Please draw the piece that keeps a prosthetic knee's axle from sliding out sideways. Each knee has one at either end, so 400 a year.

The datum is the axle's end face, which is level with the boss of the frame. The axle is 11.98 mm across and has an M8 x 1 thread, 12 mm deep. The boss is 24 mm across, and the mouth of its bore is chamfered to 13 mm. Only bush friction and knocks push along the axle. Outward there is room for 7 mm, because trousers go over it. It sees rain and sweat, and a workshop must be able to undo it with an ordinary spanner.

A collar 14.8 mm across does the work: it seats on the axle's end and overlaps the 13 mm mouth by 0.9 mm all round, so the axle can't leave. Below it is an M8 x 1 shank 10 mm long, which stops 2 mm short of the thread's end. The first 2 mm under the collar are relieved, so that the collar seats fully. The collar holds the axle only while the cap stays tight, and the swinging knee could work a dry thread loose. So the shank goes in with medium thread lock, tightened to 5 N m, which a spanner can still undo; clean the threads and put on fresh thread lock each time.

The head is 4.5 mm high, inside the 7 mm allowed, with a hexagon 15 mm across flats for a common spanner. Its corners are turned back to 16.5 mm and chamfered, which leaves less to catch on cloth. There is a shallow 4.5 mm hole in the middle.

I turn it from 303 stainless, which cuts freely and needs no coating, though sweat may stain it, and then mill the flats.

The part in CadQuery (millimetres):

```python
"""Axle cap."""

import math
import cadquery as cq

CAP_M, CAP_SHANK, CAP_COLLAR, CAP_H, CAP_AF, CAP_D, CAP_HOLE = 8, 10, (14.8, 1.5), 4.5, 15, 16.5, (4.5, 2)
FINE = 1
LEAD = 0.5


def half_section(points):
    """The closed (radius, z) outline of a turned piece, on the XZ plane."""
    return cq.Workplane("XZ").polyline(points).close()


def drill_point(d):
    return d / 2 / math.tan(math.radians(59))


def drilled_hole(d, depth):
    outline = half_section([(0, 0), (d / 2, 0), (d / 2, -depth), (0, -depth - drill_point(d))])
    return outline.revolve(360, (0, 0, 0), (0, 1, 0))


def hexagon(af, plane):
    return cq.Workplane(plane).circle(af).polygon(6, af / math.cos(math.radians(30)))


def thread_root(d, pitch):
    """Radius of the relief behind an outside thread."""
    return d / 2 - 0.7 * pitch


def cap_shank():
    r, root, (collar, high) = CAP_M / 2, thread_root(CAP_M, FINE), CAP_COLLAR
    return [(root, -CAP_SHANK), (r, r - root - CAP_SHANK), (r, -2), (root, -2), (root, 0), (collar / 2, 0), (collar / 2, high), (CAP_D / 2, high)]


def cap_crown():
    return [(CAP_D / 2, CAP_H - LEAD), (CAP_D / 2 - 2 * LEAD, CAP_H)]


result = (
    half_section([(0, -CAP_SHANK), *cap_shank(), *cap_crown(), (0, CAP_H)])
    .revolve(360, (0, 0, 0), (0, 1, 0))
    .cut(hexagon(CAP_AF, "XY").extrude(CAP_H))
    .cut(drilled_hole(*CAP_HOLE).translate((0, 0, CAP_H)))
)
```
